Between a motor's rear housing and its sunk metal cover, splashes and dust must be kept out (IP54).

Measured from the motor's axis:
- The ledge it lies on is bounded by walls 40.67 away on all four sides. The corners are recessed, with walls 26.75 away and 7.25 radii. The ledge is only 1.85 wide along the sides. At each screw it widens into a boss 9.6 across, level with it.
- Four M3 screws on a 49 square pass through metal collars, 6.3 across at the foot. The cover stops on them, 1.55 above the ledge.
- Inside, the room must stay open for wiring.
- The housing reaches 90 °C, and can pass 100 on a poor mount.
- The cover may be opened for repair, and the gasket should come off whole and go back.

We need 10,000 a year.

The gap is fixed at 1.55 by metal stops, so the sheet's thickness sets the squeeze. A 2 mm silicone sheet is pressed by 0.45, or 22%, and stands the heat. A flat shape with no moulded detail is one stroke of a steel-rule die.

The outline follows the ledge's walls with about 0.05 to spare, so the walls locate it. Along the sides the web is 3.2 wide, more than the ledge. The extra hangs inward and gives the strip enough body to be handled and refitted.

At the corners the window runs inside the screws, so the seal surrounds each one. The holes are 6.7, which clears the collars by 0.2 a side, and the cover meets metal rather than rubber. Between hole and outer edge about 2.8 remains at the narrowest, and 3.2 on the inside.

The model, in FreeCAD:

```python
"""Cover gasket."""

import FreeCAD as App
import Part
from FreeCAD import Vector
from math import cos, radians, sin, tan

FRAME = 85.85
NOTCH, NOTCH_R = 29, 5  # the four long recesses: their walls' distance from the axis, inner radius
HALF = FRAME / 2
REBATE_R = 1.3
COVER_SCREW_SQUARE = 49
GASKET_T = 2
GASKET_INSET = 2.3
GASKET_WEB = 3.2
GASKET_R = 1
GASKET_HOLE = 6.7


def turned(point, angle):
    """The point turned about the axis."""
    c, s = cos(radians(angle)), sin(radians(angle))
    return (point[0] * c - point[1] * s, point[0] * s + point[1] * c)


def four(point):
    return [turned(point, 90 * k) for k in range(4)]


COVER_SCREWS = four((COVER_SCREW_SQUARE / 2, COVER_SCREW_SQUARE / 2))


def body_corners(inset, edge_r, notch_r):
    """The body's section, a square with four recessed corners, as (x, y, radius)."""
    side, notch = HALF - inset, NOTCH - inset
    return [(*turned(p, 90 * k), r) for k in range(4) for p, r in (((side, notch), edge_r), ((notch, notch), notch_r), ((notch, side), edge_r))]


def rounded(corners):
    """A face through corners (x, y, radius)."""
    points = [Vector(x, y, 0) for x, y, _ in corners]
    arcs = []
    for i, (x, y, radius) in enumerate(corners):
        corner = points[i]
        u = (points[i - 1] - corner).normalize()
        v = (points[(i + 1) % len(points)] - corner).normalize()
        half_angle = u.getAngle(v) / 2
        setback = radius / tan(half_angle)
        middle = corner + (u + v).normalize() * (radius / sin(half_angle) - radius)
        arcs.append((corner + u * setback, middle, corner + v * setback))
    edges = []
    for i, (start, middle, end) in enumerate(arcs):
        edges.append(Part.LineSegment(arcs[i - 1][2], start).toShape())
        edges.append(Part.Arc(start, middle, end).toShape())
    return Part.Face(Part.Wire(edges))


def gasket_corners():
    """The gasket's outline, and that of its window, which runs inside the screws."""
    side, notch = HALF - GASKET_INSET - GASKET_WEB, NOTCH - GASKET_INSET - GASKET_WEB
    lobe = COVER_SCREW_SQUARE / 2 - GASKET_HOLE / 2 - GASKET_WEB
    foot, shoulder = notch + 3 * GASKET_WEB, notch + 1.5 * GASKET_WEB
    flank = [(side, notch), (foot, notch), (shoulder, lobe)]
    quarter = [(p, GASKET_R) for p in flank] + [((lobe, lobe), GASKET_WEB + GASKET_HOLE / 2)] + [(p[::-1], GASKET_R) for p in flank[::-1]]
    return body_corners(GASKET_INSET, REBATE_R, NOTCH_R + GASKET_INSET), [(*turned(p, 90 * k), r) for k in range(4) for p, r in quarter]


outline, window = gasket_corners()
up = Vector(0, 0, GASKET_T)
gasket = rounded(outline).extrude(up).cut(rounded(window).extrude(up))
for x, y in COVER_SCREWS:
    gasket = gasket.cut(Part.makeCylinder(GASKET_HOLE / 2, GASKET_T, Vector(x, y, 0)))

result = gasket
Part.show(result)
```
